- Purpose: to hold a wearer's right thigh to the side link of a powered leg brace. Both drives push it forward against the back of the thigh.
- Datum: the thigh's axis; x toward the other leg, y rearward, z up.
- Thigh: 75 mm radius over trousers, with 5 mm of foam between.
- Link: flat face at x = −92, with M4 threads at y = ±30, z = ±27.
- Strap: 38 mm webbing goes once round thigh and cuff at z = 0, and passes between cuff and link.
- Sensor lead: 4 mm thick, runs down the link's face at y = −18.
- The wearer must be able to step in from the front.
- Load: about 390 N at peak, half of it in steady use.
- Indoors, against clothing. One piece a year.

A single curved piece with feet and ribs suits powder printing in PA12, which needs no mould. It is printed standing, so that the ring bends along its layers.

The inner radius is 80 mm: thigh plus foam. The ring runs behind the thigh from 60° to 225°, 68 mm tall with a 3 mm wall, and leaves the front open. It is held only at the link, so bending grows toward that side. Two ribs, 8 mm wide, follow it: 1 mm high at the free end, 11 at 120°, then running into the heels of two feet. The stress, estimated at 25 MPa in the ribs and 31 at the rear screws against a strength of 48, is to be tested.

The feet are 79 mm long and stand 40 mm apart, so the strap passes between them. Screw heads sit in 8 mm counterbores over 7 mm of material. A 4.4 mm notch under both feet clears the lead.

The model, in build123d:

```python
"""Thigh cuff. Half a ring behind the thigh, which both drives press it against. Two ribs run into two feet on the link, and its strap passes between them."""

import math
from build123d import *

CLEAR = {3: 3.4, 4: 4.5, 5: 5.5, 6: 6.6}  # clearance holes


def polar(radius, angle, centre=(0, 0)):
    return (centre[0] + radius * math.cos(math.radians(angle)), centre[1] + radius * math.sin(math.radians(angle)))


def corners(length, width, centre=(0, 0)):
    return [(centre[0] + a * length / 2, centre[1] + b * width / 2) for a, b in ((-1, -1), (1, -1), (1, 1), (-1, 1))]


CUFF_OFF = 92
CUFF_R, CUFF_WALL, CUFF_H, CUFF_ARC = 83, 3, 68, (60, 225)  # 150 across its pad, for a thigh of 470 above the knee
CUFF_RIB_W, CUFF_RIB_Z = 8, 20  # how wide a rib is, and where each begins beside the strap
CUFF_RIB_RISE = [(1, CUFF_ARC[0]), (11, 120)]  # its height and the angle there: it grows from the far end to the heel of its foot, as the bending does
CUFF_TOE, CUFF_HEEL, CUFF_BOLTS, CUFF_FLOOR = -37, 42, corners(60, 54), 7  # the ends of its feet on the link (y), and their screws (y, z)
CUFF_NOTCH, CUFF_NOTCH_Y = 4.4, -18  # the knee encoder's lead passes under the feet


def strip(start, heading, steps, thickness):
    """The edge view of a bent or rolled strip. It begins at start, and its thickness lies to the left."""
    right, left, at = [], [], start
    for step in steps:
        if isinstance(step, tuple):
            radius, angle = step
            reach = radius + thickness if angle > 0 else -radius
            centre = polar(reach, heading + 90, at)
            for edges, r in ((right, reach), (left, reach - thickness)):
                edges.append(Edge.make_three_point_arc(*[polar(r, heading - 90 + f * angle, centre) for f in (0, 0.5, 1)]))
            heading += angle
            at = polar(reach, heading - 90, centre)
        else:
            end = polar(step, heading, at)
            right.append(Edge.make_line(at, end))
            left.append(Edge.make_line(polar(thickness, heading + 90, at), polar(thickness, heading + 90, end)))
            at = end
    return Face(Wire([*right, Edge.make_line(right[-1] @ 1, left[-1] @ 1), *left[::-1], Edge.make_line(left[0] @ 0, right[0] @ 0)]))


def arc_strip(radius, arc, thickness):
    """Start, heading, steps and thickness of a strip whose outer face runs round the origin."""
    return polar(radius, arc[0]), arc[0] + 90, [(radius - thickness, arc[1] - arc[0])], thickness


foot = CUFF_H / 2 - CUFF_RIB_Z
with BuildPart() as cuff:
    with BuildSketch():
        add(strip(*arc_strip(CUFF_R, CUFF_ARC, CUFF_WALL)))
    extrude(amount=CUFF_H / 2, both=True)
    fillet(cuff.edges().filter_by(GeomType.LINE).filter_by(lambda e: abs(e.length - CUFF_WALL) < 0.01), 5)
    with BuildSketch(Plane.XY.offset(CUFF_RIB_Z), Plane.XY.offset(-CUFF_RIB_Z - CUFF_RIB_W)):
        with BuildLine():
            ridge = ThreePointArc(*[polar(CUFF_R + high, angle) for high, angle in CUFF_RIB_RISE], (-CUFF_OFF, CUFF_HEEL))
            Polyline(ridge @ 1, (-CUFF_OFF, 0), (0, 0), ridge @ 0)
        make_face()
    extrude(amount=CUFF_RIB_W)
    with BuildSketch(Plane.YZ.offset(-CUFF_OFF)):
        with Locations(*[((CUFF_TOE + CUFF_HEEL) / 2, s * (CUFF_H - foot) / 2) for s in (-1, 1)]):
            RectangleRounded(CUFF_HEEL - CUFF_TOE, foot, 3)
    extrude(amount=CUFF_OFF / 2)
    Cylinder(CUFF_R - CUFF_WALL, CUFF_H + 2, mode=Mode.SUBTRACT)
    with Locations(Plane.YZ):
        with Locations(*CUFF_BOLTS):
            CounterBoreHole(CLEAR[4] / 2, 4, CUFF_OFF - CUFF_FLOOR, CUFF_OFF)
    with BuildSketch():
        with Locations((-CUFF_OFF, CUFF_NOTCH_Y)):
            SlotOverall(2 * CUFF_NOTCH, CUFF_NOTCH)
    extrude(amount=CUFF_H, both=True, mode=Mode.SUBTRACT)

result = cuff.part
```
